A plastic rear cover is held off the steel posts of a robot's cabinet at six points. Each needs a spacer that also receives the screw.

- Distance from the cover's inner face to the post: 17.5 mm, of which a steel washer 12 × 1 mm on the post's side takes 1 mm
- The cover is ABS, 2.5 mm thick; no fixing may show on its outside
- An M4 screw comes through a 7.5 mm hole in the post and reaches 9 mm into the spacer; it may sit up to 1.75 mm off the hole's centre
- The joint is opened for service, so the thread must survive repeated use
- The cover and its light are all it carries
- 10 to 40 °C
- 1,200 a year

Nothing may show outside, so the spacer is bonded to the cover. ABS on ABS bonds well and grows with it. At this simple shape, turning from rod needs no mould.

Length is 17.5 − 1 = 16.5 mm. The diameter of 12 mm matches the washer: with the screw 1.75 mm off centre, the washer still overlaps the 7.5 mm hole by 0.5 mm on its narrow side.

A 5 mm hole takes a heat-set M4 insert 8 mm long, which outlasts threads cut in plastic, with 3.5 mm of wall round it. The hole is 12 mm deep, so the screw's tip at 9 mm has room to spare. With the drill's point it ends 3 mm short of the bonded foot, which stays solid.

The part in CadQuery (millimetres):

```python
"""Skin boss."""

import cadquery as cq

HALF_L = 270
INSERT_HOLE = {3: 4, 4: 5}
INSERT_DRILL = 12
LARGE_WASHER = (4.3, 12, 1)
TUBE = 20
REAR_POST_Y = -240
BACK_T = 2.5
BOSS_D = 12
BOSS_L = REAR_POST_Y - TUBE / 2 + HALF_L - BACK_T - LARGE_WASHER[2]


def turned(*profile):
    """Revolves (diameter, z) points about z."""
    return (
        cq.Workplane("XZ")
        .polyline([(d / 2, z) for d, z in profile])
        .close()
        .revolve(360, (0, 0), (0, 1))
    )


def make_skin_boss():
    boss = cq.Workplane("XY").circle(BOSS_D / 2).extrude(BOSS_L)
    return boss.cut(
        turned(
            (0, BOSS_L),
            (INSERT_HOLE[4], BOSS_L),
            (INSERT_HOLE[4], BOSS_L - INSERT_DRILL),
            (0, BOSS_L - INSERT_DRILL - 1.5),
        )
    )


result = make_skin_boss()
```
